The gas tank of our switchgear has a flat floor, a 6 mm stainless plate, that bulges under pressure. Design the stiffener that goes under it.

Take the floor's underside at the tank's middle as datum. The floor spans 728 mm front to back, between wall faces at y = ±364; at the front its underside curves upward from y = -354. Stiffeners sit at x = 0, ±264 and ±528; the tank's end plates are at x = ±838. The pad lies 213 mm below, with nothing between but a fitting, 48 mm across, at x = -132, y = 250.

Gas presses the floor down with up to 0.8 bar. The tank stands outdoors, and fitters reach under it. We need 1,000 a year.

The outermost rib carries the most: half of 264 plus half of 310 is 287 mm of floor, or 23 N/mm at 0.8 bar. Over 728 mm the moment peaks in the middle and falls to nothing at the walls, so the depth follows it: 55 mm over the middle 248 mm, tapering to 20 mm at the ends.

The rib is 12 mm plate of 304, which welds to the floor without a change of metal. With 150 mm of floor counted in, the stress is highest in the taper, at about 140 MPa, against a yield of some 205 MPa.

Laser cutting gives the tapered outline straight from plate. Below the weld, the edges along both faces of the plate are broken by 0.4 mm for the fitters' hands; the top edge stays square against the floor. The bottom corner at each end, across the plate's thickness, is broken by 0.4 mm too: at about 98 degrees it would otherwise be left sharp where a hand can meet it. The top edge is straight, so it parts from the floor's front curve by up to 3.5 mm, where little bending is left.

CAD program (CadQuery, mm):

```python
"""Floor rib."""

import cadquery as cq

EDGE_BREAK = 0.4  # on cut edges that a hand meets
TANK_Y = 370
WALL = 6
INNER_Y = TANK_Y - WALL
RIB_T = 12
SKID_H = 20
BELLY_H, BELLY_RUN = 55, 240  # the floor ribs deepen toward the middle, against the gas

half = [(INNER_Y, 0), (INNER_Y, -SKID_H), (INNER_Y - BELLY_RUN, -BELLY_H)]
rib = (
    cq.Workplane("YZ")
    .polyline(half + [(-y, z) for y, z in reversed(half)])
    .close()
    .extrude(RIB_T / 2, both=True)
    .edges("not(>Z or (|X and <Z))")  # the top and the belly's blunt corners stay as cut
    .chamfer(EDGE_BREAK)
)

result = rib
```
